Five motor leads must pass close behind a spinning rotor and end in pins for a circuit board; this piece guides and ends them. Zero is the underside of the rear lid, rearward positive, x toward the cable duct. The rotor's back lies at -1.75 mm inside 22.6 mm radius and at -3.3 mm from 25.8 mm to its edge, chamfered 0.3 mm, at 33.7 mm, and can come 0.4 mm nearer. The leads, three of 1.4 mm and two of 0.5 mm, rise in a duct about 7 mm wide at x = 36.7 mm and turn inward on a 4.2 mm bend. Three pins with 2.4 mm barrels, 2.3 mm long, stand at x = 19.4 mm, y = 0 and ±7.4 mm; two with 1.2 mm barrels, 1.6 mm long, at y = -8.2 mm, x = 23.7 and 26 mm. They rise through a window in the lid, 20 mm wide, from x = 16.8 to 28.7 mm. Two M2 inserts of 3 mm diameter sit at 26 mm radius, ±30°, for screws that pull it to the lid; they are 4 mm long and stand 2.1 mm deep in pockets in the lid. Plastic must be V-0. 20,000 a year.

There are only 1.75 mm between rotor and lid at the tightest place, so the floor follows the rotor's back at 0.8 mm distance, twice what the rotor can move. Over the rotor's high part that leaves a plate of 0.85 mm; farther out there is depth for a trough with a 1 mm floor, in which the leads lie.

At the duct the trough ends in a curved nose, 1 mm thick and up to 6.4 mm wide. It follows the inside of the leads' bend, keeps them off the rotor's edge and keys the plug in the duct. It passes that edge at just under 0.6 mm, which leaves 0.2 mm when the rotor has moved.

The pins stand in small towers with 0.9 mm walls. Each tower is slit on the side from which its lead comes, so leads can be soldered first and the pins bonded in afterwards.

Such a shape, with insulation between five contacts, is a moulding: PBT with 30 % glass, V-0, parted at its top face.

The part in CadQuery (millimetres):

```python
"""Motor plug. Ends the stator's five leads. It is folded in over the rotor, and the board is pushed onto its pins.

z = 0 is the front of the motor's case; the rear lid's underside lies at SEAM_Z, 23.4 behind it.
"""

import math
import cadquery as cq

CASE_D = 80.5
SEAM_Z = 23.4
EDGE = 0.2  # edge break
SHUT_DRAFT = 3  # where the dies shut on each other
BOND = 0.05  # play of a bonded seat
INSULATOR_DRAFT = 0.5
WEB_T = 1.2
WEB_Z = 18.9
CROWN_Z = 20.45  # front of the rotor's web at its high part; its back lies WEB_T behind
CROWN_D = (22, 44.6)
WEB_D = (16, 51)  # where the arch begins and ends
FOOT_Z = 19.15
WEB_SHIFT = 0.6  # of the back's diameters, for an even wall on the slopes
BOARD_SCREW_CIRCLE = 26
PLUG_SCREW_ANGLES = (30, 330)  # these two go through the rear housing and draw the motor plug up against it
PHASE_HOLES = [(19.4, y) for y in (-7.4, 0, 7.4)]
NTC_HOLES = [(26, -8.2), (23.7, -8.2)]
PHASE_LEAD_D = 1.4
PHASE_LEAD_Y = (-0.9, 0.6, 2.1)
NTC_LEAD_D = 0.5
NTC_LEAD_Y = (-2.6, -2)
LEAD_REAR_Z = 22.6
LEAD_X = 36.7
LEAD_BEND = 4.2
FAN_X = 29  # where the leads have fanned out, and begin to rise
PLUG_GAP = 0.8  # to the rotor, which can move 0.4 toward it
PLUG_T = 1
PLUG_TOP_Z = SEAM_Z - 0.1
PLUG_OUTLINE = [(33.6, 4.3), (31.6, 4.3), (24.6, 16), (19.6, 16), (16, 10.6)]  # one half
PLUG_TROUGH = [(33, 3.2), (31, 3.2), (27.6, 6.4), (21, 6.4)]  # one half
PLUG_CORNER = 0.8
NOSE_W = 6.4  # keys the plug in the duct
NOSE_Z = 17.3
PLUG_WALL = 0.9
INSERT_D = 3
PHASE_CONTACT = (1.5, 2.4, 2.3, 4.4, 4)
NTC_CONTACT = (0.6, 1.2, 1.6, 4.1, 3)


def polar(radius, angle):
    return radius * math.cos(math.radians(angle)), radius * math.sin(math.radians(angle))


def slope(length, angle):
    return length * math.tan(math.radians(angle))


def lead_course(y, hole):
    """Where a lead that leaves the duct at y has fanned out, and its heading from there to its pin."""
    fan = (FAN_X, y + (hole[1] - y) * (LEAD_X - LEAD_BEND - FAN_X) / (LEAD_X - LEAD_BEND + FAN_X - 2 * hole[0]))
    return fan, math.degrees(math.atan2(hole[1] - fan[1], hole[0] - fan[0]))


def contacts():
    """Sizes, lead's diameter and plane of the plug's five pins; each one's x points along its lead."""
    kinds = [(PHASE_CONTACT, PHASE_LEAD_D, PHASE_LEAD_Y, PHASE_HOLES), (NTC_CONTACT, NTC_LEAD_D, NTC_LEAD_Y, NTC_HOLES)]
    return [
        (sizes, d, cq.Plane((*hole, PLUG_TOP_Z), (*polar(1, lead_course(y, hole)[1] + 180), 0), (0, 0, 1)))
        for sizes, d, ys, holes in kinds
        for y, hole in zip(ys, holes)
    ]


def both_halves(half):
    """The closed outline, from the half at +y."""
    return [*half, *[(x, -y) for x, y in reversed(half)], half[0]]


def under_plug(rise=0.0):
    """What lies before the plug's floor, which follows the rotor's back; rise moves it rearward."""
    (outer, low), (inner, high) = [(d + 2 * EDGE, z + PLUG_GAP + rise) for d, z in HUB_BACK[:2]]
    section = [(0, 0), (3 * CASE_D, 0), (3 * CASE_D, low), (outer, low), (inner, high), (0, high)]
    return (
        cq.Workplane("XZ")
        .polyline([(d / 2, z) for d, z in section])
        .close()
        .revolve(360, (0, 0, 0), (0, 1, 0))
    )


ELBOW_X, ELBOW_Z = LEAD_X - LEAD_BEND, LEAD_REAR_Z - LEAD_BEND
ELBOW_R = LEAD_BEND - PHASE_LEAD_D / 2


def nose_room():
    """The channel in which the leads turn; the nose fills its width, and tapers into the duct."""
    side = [(NOSE_W / 2 + slope(z - ELBOW_Z - ELBOW_R, SHUT_DRAFT), z) for z in (NOSE_Z, PLUG_TOP_Z)]
    return (
        cq.Workplane("YZ", origin=(ELBOW_X, 0, 0))
        .polyline([*side, *[(-y, z) for y, z in reversed(side)]])
        .close()
        .extrude(LEAD_BEND)
    )


HUB_ARCH = [(WEB_D[0], FOOT_Z), (CROWN_D[0], CROWN_Z), (CROWN_D[1], CROWN_Z), (WEB_D[1], WEB_Z)]
HUB_BACK = [(d + (WEB_SHIFT if d > CROWN_D[0] else -WEB_SHIFT), z + WEB_T) for d, z in reversed(HUB_ARCH)]

trough_plan = cq.Sketch().polygon(both_halves(PLUG_TROUGH)).vertices("not >X").fillet(PLUG_CORNER)
trough = (
    cq.Workplane("XY", origin=(0, 0, PLUG_TOP_Z))
    .placeSketch(trough_plan)
    .extrude(ELBOW_Z - PLUG_TOP_Z)
    .cut(under_plug(PLUG_T))
)

inner_r = ELBOW_R - PLUG_T
nose = (
    cq.Workplane("XZ", origin=(ELBOW_X, 0, ELBOW_Z))
    .moveTo(ELBOW_R, NOSE_Z - ELBOW_Z)
    .lineTo(ELBOW_R, 0)
    .threePointArc(polar(ELBOW_R, 45), (0, ELBOW_R))
    .lineTo(0, inner_r)
    .threePointArc(polar(inner_r, 45), (inner_r, 0))
    .lineTo(inner_r, NOSE_Z - ELBOW_Z)
    .close()
    .extrude(NOSE_W, both=True)
    .intersect(nose_room())
)

plug_plan = cq.Sketch().polygon(both_halves(PLUG_OUTLINE)).vertices().fillet(PLUG_CORNER)
plug = (
    cq.Workplane("XY", origin=(0, 0, PLUG_TOP_Z))
    .placeSketch(plug_plan)
    .extrude(ELBOW_Z - PLUG_TOP_Z, taper=INSULATOR_DRAFT)
    .cut(under_plug())
    .cut(trough)
    .cut(nose_room())
    .union(nose)
)
for (_, barrel, length, *_), d, place in contacts():
    plug = plug.union(
        cq.Workplane(place)
        .workplane(offset=-PLUG_WALL / 2)
        .circle(barrel / 2 + PLUG_WALL)
        .extrude(length + PLUG_WALL / 2)
    )
for (_, barrel, length, *_), d, place in contacts():  # each pin's seat, slit for its lead
    seat = cq.Workplane(place).circle((barrel + BOND) / 2).extrude(length)
    slit = cq.Workplane(place).box(barrel + PLUG_WALL, d + 2 * BOND, length, centered=(False, True, False))
    plug = plug.cut(seat).cut(slit)

screws = cq.Workplane("XY", origin=(0, 0, ELBOW_Z))
screws = (
    screws.pushPoints([polar(BOARD_SCREW_CIRCLE, a) for a in PLUG_SCREW_ANGLES])
    .circle(INSERT_D / 2)
    .extrude(SEAM_Z - ELBOW_Z)
)
plug = plug.cut(screws)

result = plug
```
